A leg brace's knee hinge has a plate on each face of the thigh bar, and the shank bar turns between the two. Design one plate. Datum: pivot axis; x rearward, y up; mm.

- Thigh bar: 18 wide, 5 thick, centred on x = -4, with 4 mm rivets at y = 39 and 52. It ends between y = 15 and 30.
- Pivot sleeve: 7.96 diameter. Its flange is 18 x 1 with a lug 3.2 wide reaching y = 12.5. The flange must lie flush and not turn. In other positions a plain 18 mm screw head sits there.
- The shank bar's bush is 5.1 long and needs 0.3 end play.
- A lock ring, opening 18.4 x 10.4, slides over bar and both plates. Its lower edge must stop at y = 12.
- A 2.5 mm pin at (0.6, 55.25) stops the ring at the top.
- Load: 450 N at this plate's pivot hole, when the drive presses the straight knee on its stop. Sweat.
- 100 a year.

Two plates and a 5 mm bar must pass through a 10.4 mm opening, so each plate is 2.5 mm thick. In that thickness I want steel, and 304 stands sweat. The outline is laser-cut, then both faces are milled.

The neck is as wide as the bar, 18 mm. At the pivot it swells to a 26 mm round head, and the head's curve stops the lock ring without another piece. On the outer face a recess 1 mm deep follows the flange and its lug with 0.1 mm of play; it keys the sleeve and takes the plain head as well.

The inner face is relieved by 0.2 mm up to y = 33.5. Two plates then stand 5.4 mm apart round the 5.1 mm bush. That leaves 1.3 mm of metal at the pivot hole: 450 / (8 x 1.3) = 43 MPa. Rivet heads are sunk so that the ring slides over them, and the pin's hole is a press fit.

The model, in CadQuery:

```python
"""Right cheek."""

import math

import cadquery as cq

BAR_W = 18
BAR_X = -4  # the bars run ahead of the knee axis
RIVET_HOLE = 4.1
RIVET_HEAD = 6.5
HEAD_R = 13
CHEEK_T, CHEEK_TOP, CHEEK_RIVETS = 2.5, 60, (39, 52)
CHEEK_RELIEF, RELIEF_TOP, RECESS = 0.2, 33.5, 1  # the shank bar's running room: its bush has 0.3 of end play
PIVOT_D = 8
FLANGE_D = 18
LUG_W = 3.2
LUG_REACH = 12.5
RING_Y = 36
RING_H = 18
RING_PIN_D = 2.5
RING_PIN_ASIDE = 4.6
TIGHT = -0.02

RING_PIN_Y = RING_Y + RING_H + RING_PIN_D / 2
RING_PIN = BAR_X + RING_PIN_ASIDE, RING_PIN_Y


def keyed_disc(play, depth):
    """The sleeve's flange with its lug; with play, the recess for it."""
    lug_w = LUG_W + 2 * play
    lug_y = FLANGE_D / 4
    lug_half = LUG_REACH - LUG_W / 2 - lug_y
    lug = cq.Workplane("XY").center(0, lug_y).slot2D(2 * lug_half + lug_w, lug_w, 90).extrude(depth)
    return (
        cq.Workplane("XY")
        .circle(FLANGE_D / 2 + play)
        .extrude(depth)
        .union(lug)
        .edges("|Z")
        .filter(lambda e: 5 < e.Center().y < FLANGE_D / 2 + play)
        .fillet(1.6 - play)
    )


front, back = BAR_X - BAR_W / 2, BAR_X + BAR_W / 2
shoulder = CHEEK_TOP - BAR_W / 2

cheek = (
    cq.Workplane("XY")
    .moveTo(front, 0)
    .lineTo(front, shoulder)
    .threePointArc((BAR_X, CHEEK_TOP), (back, shoulder))
    .lineTo(back, math.sqrt(HEAD_R**2 - back**2))
    .threePointArc((0, -HEAD_R), (front, 0))
    .close()
    .extrude(CHEEK_T)
)
cheek = cheek.cut(keyed_disc(0.1, RECESS).translate((0, 0, CHEEK_T - RECESS)))
cheek = cheek.cut(
    cq.Workplane("XY").box(40, 60, CHEEK_RELIEF, centered=(True, True, False)).translate((0, RELIEF_TOP - 30, 0))
)

result = (
    cheek.faces(">Z")
    .workplane(origin=(0, 0, 0))
    .pushPoints([(BAR_X, y) for y in CHEEK_RIVETS])
    .cskHole(RIVET_HOLE, RIVET_HEAD, 90)
    .pushPoints([RING_PIN])
    .hole(RING_PIN_D + TIGHT)
    .pushPoints([(0, 0)])
    .hole(PIVOT_D)
)
```
